This block closes the top of a hydraulic motor's end housing and carries the valve that sets its displacement. Datum is the seat's centre, seen from above with the shaft end forward.

- **End housing:** 40 mm piston bore at the centre, 42 at its mouth. Working oil rises 34 mm behind centre; return goes down 34 mm in front. Four M14 threads at 62 x 69 mm. An 8 mm dowel, 34 right and 14 forward, stands 8 mm proud.
- **Valve sleeve:** 22 mm, pressed in, foot 7 mm above the seat. Pilot oil enters at 11, working oil at 20. Oil for the piston bore leaves at 26.5, through an M6 orifice screw. Spill leaves at 34.5. Its 26 mm flange rests at 32.
- **Spring housing:** M30 x 1.5, sealed at 51 by a 36 mm ring.
- **Hoses:** pilot M14 x 1.5 on the left, gauge M10 x 1.

Working oil and piston bore reach 400 bar. Outdoors, wash-down. 3,000 a year.

One block has to close a 400 bar bore and bring each oil to its own level on the sleeve. Sand-cast ductile iron gives the outside with 1.5° draft; seats, ports and drillings are machined.

The sleeve stands upright over the piston bore, which leaves a 6 mm floor under its 22 mm pocket. As a clamped disc that floor sees 0.75 x 40 MPa x (11/6)² = 101 MPa.

All passages are straight drillings. Working oil comes up a 4.5 mm hole that ends in the gauge port, and a cross hole from the rear takes it to the sleeve. Another from the right meets a 3 mm riser above the orifice. M10 x 1 plugs close both. Spill runs down one slanted 3 mm hole, from the sleeve's flange to the return.

The main O-ring groove is 51.7 mm across outside and the working oil's recess 11 mm, so pressure lifts the block with (2,099 + 95) mm² x 40 MPa = 88 kN, or 22 kN for each of four M14 screws. An 8.5 mm dowel hole off centre prevents fitting it the wrong way round.

The model, in build123d:

```python
"""Control housing."""

import math
from build123d import *

DRAFT = 1.5
SPOT_HEIGHT = 12
M14_HOLE = 15
M14_SPOT = 26
GALLERY = 34
KEY_AT = (34, 14)  # a dowel lets the control housing go on one way only
GROOVE_WIDTH = 3.2
GROOVE_DEPTH = 2
CONTROL_RING = (48.5, 0)
SMALL_RECESS = (11, 1.55)
CONTROL_SIZE, CONTROL_HEIGHT, CONTROL_CORNER, CONTROL_SCREWS = (89, 95), 53, 13, (62, 69)
CONTROL_SEAT, SPARE_BOSS, SPARE_BOSS_X = CONTROL_HEIGHT - 2, 20, 32
SIDE_PAD, SIDE_PAD_Y, SIDE_PAD_LENGTH, SIDE_PAD_HEIGHT = 53, -5, 42, 42
PILOT_Y, PILOT_Z, PILOT_SEAT, REAR_SEAT, SIDE_SEAT = -5, 14, 42.5, 45.5, 50
SLEEVE_D = 22
SLEEVE_FLOOR = 6
SLEEVE_SEAT = 32
SLEEVE_FLANGE = 26
SIGNAL_Z = 11
FEED_Z = 20
METER_Z = 26.5
GLAND_THREAD = 30
UP, DOWN = (Align.CENTER, Align.CENTER, Align.MIN), (Align.CENTER, Align.CENTER, Align.MAX)
COARSE = {6: 1, 8: 1.25, 12: 1.75, 14: 2, 16: 2}


def tan(a):
    return math.tan(math.radians(a))


def grid(size):
    return [(i * size[0] / 2, j * size[1] / 2) for i, j in ((1, 1), (-1, 1), (-1, -1), (1, -1))]


def facing(at, way):
    return Plane(at, z_dir=way).location


def hole(mouths, d, depth, **more):
    """Holes that run down -z from their mouths; spot and countersink are diameters, lead the diameter and half angle of an entry cone, blend the radius round the floor."""
    return dict(mouths=mouths, d=d, depth=depth, **more)


def tapped(mouths, tap, tap_depth, depth, pitch=None, **more):
    pitch = pitch or COARSE[tap]
    return hole(mouths, round(tap - pitch, 1), depth, tap=tap, pitch=pitch, tap_depth=tap_depth, **more)


GAUGE = Pos(0, -GALLERY, CONTROL_SEAT)
FEED = Pos(0, -REAR_SEAT, FEED_Z) * Rot(90, 0, 0)
METER = Pos(SIDE_SEAT, 0, METER_Z) * Rot(0, 90, 0)
PILOT_PORT = Pos(-PILOT_SEAT, PILOT_Y, PILOT_Z) * Rot(0, -90, 0)
ORIFICE = Pos(17, 0, 0) * Rot(180, 0, 0)
KEY_HOLE = hole([Pos(*KEY_AT) * Rot(180, 0, 0)], 8.5, 10)
SPILL = facing((0, GALLERY, 0), (0, GALLERY - SLEEVE_FLANGE / 2, -SLEEVE_SEAT))
CONTROL_HOLES = {
    "screws": hole([Pos(x, y, CONTROL_SEAT) for x, y in grid(CONTROL_SCREWS)], M14_HOLE, CONTROL_SEAT, spot=M14_SPOT),
    "gland": tapped([Pos(0, 0, CONTROL_SEAT)], GLAND_THREAD, 16.5, CONTROL_SEAT - SLEEVE_SEAT, 1.5, spot=43),
    "sleeve": hole([Pos(0, 0, SLEEVE_SEAT)], SLEEVE_D, SLEEVE_SEAT - SLEEVE_FLOOR, ream=True),
    "gauge port": tapped([GAUGE], 10, 10, 12, 1, spot=21),
    "gallery": hole([GAUGE], 4.5, CONTROL_SEAT),
    "feed plug": tapped([FEED], 10, 10, 12, 1, spot=18),
    "feed": hole([FEED], 3.5, REAR_SEAT - SLEEVE_D / 2 + 1),
    "meter plug": tapped([METER], 10, 10, 20, 1, spot=18),
    "meter": hole([METER], 4, SIDE_SEAT - SLEEVE_D / 2 + 1),
    "pilot port": tapped([PILOT_PORT], 14, 12, 15, 1.5, spot=25),  # ISO 9974-1, wide spot face
    "pilot": hole([Pos(0, 0, SIGNAL_Z - PILOT_Z) * PILOT_PORT], 4, PILOT_SEAT - 7),
    "orifice": tapped([ORIFICE], 6, 9, 11),
    "riser": hole([ORIFICE], 3, METER_Z),
    "spill": hole([SPILL], 3, 40),
    "dowel": KEY_HOLE,
}


def lead_depth(h):
    return (h["lead"][0] - h.get("tap", h["d"])) / 2 / tan(h["lead"][1])


def drill(*holes):
    """Cuts holes, threads, spot faces, countersinks and entry cones in the part that is being built."""
    cutters = []
    for h in holes:
        steps = [(h["d"], h["depth"], 1), (h.get("tap"), h.get("tap_depth"), 1), (h.get("spot"), 0, SPOT_HEIGHT)]
        with BuildPart(mode=Mode.PRIVATE) as cutter:
            for d, depth, above in steps:
                if d:
                    with Locations((0, 0, -depth)):
                        Cylinder(d / 2, depth + above, align=UP)
            if "blend" in h:
                fillet(cutter.edges().group_by(Axis.Z)[0], h["blend"])
            if "lead" in h:
                Cone(h.get("tap", h["d"]) / 2, h["lead"][0] / 2, lead_depth(h), align=DOWN)
            if "countersink" in h:
                Cone(0, h["countersink"] / 2, h["countersink"] / 2, align=DOWN)
        cutters += [mouth * cutter.part for mouth in h["mouths"]]
    add(cutters, mode=Mode.SUBTRACT)


def pad(size, corner, foot, top, edge, stock=0):
    """A cast block with draft, round corners and a rounded top edge; the stock lies under its foot."""
    with BuildPart() as block:
        for z in (foot - stock, top):
            less = (z - foot) * tan(DRAFT)
            with BuildSketch(Plane.XY.offset(z)):
                RectangleRounded(size[0] - 2 * less, size[1] - 2 * less, corner - less)
        loft(ruled=True)
        fillet(block.edges().group_by(Axis.Z)[-1], edge)
    return block.part


def race(across, straight, width):
    """The plan of an O-ring groove: a ring, or one with two straight sides along y."""
    with BuildSketch() as plan:
        for d, mode in ((across + width, Mode.ADD), (across - width, Mode.SUBTRACT)):
            SlotCenterToCenter(straight, d, rotation=90, mode=mode) if straight else Circle(d / 2, mode=mode)
    return plan.sketch


def control_outside(stock=0):
    with BuildPart() as outside:
        add(pad(CONTROL_SIZE, CONTROL_CORNER, 0, CONTROL_HEIGHT, 1.5, stock))
        with Locations((SIDE_PAD / 2, SIDE_PAD_Y)):
            add(pad((SIDE_PAD, SIDE_PAD_LENGTH), 6, 0, SIDE_PAD_HEIGHT, 3, stock))
        with Locations((SPARE_BOSS_X, 0, CONTROL_HEIGHT)):
            Cone(SPARE_BOSS / 2 - 0.5, SPARE_BOSS / 2 - 1, 3, align=UP)
        fillet(outside.edges().group_by(Axis.Z)[-1], 1.5)
    return outside.part


with BuildPart() as control:
    add(control_outside())
    extrude(race(*CONTROL_RING, GROOVE_WIDTH), GROOVE_DEPTH, mode=Mode.SUBTRACT)
    with Locations((0, GALLERY), (0, -GALLERY)):
        Cylinder(SMALL_RECESS[0] / 2, SMALL_RECESS[1], align=UP, mode=Mode.SUBTRACT)
    drill(*CONTROL_HOLES.values())

result = control.part
```
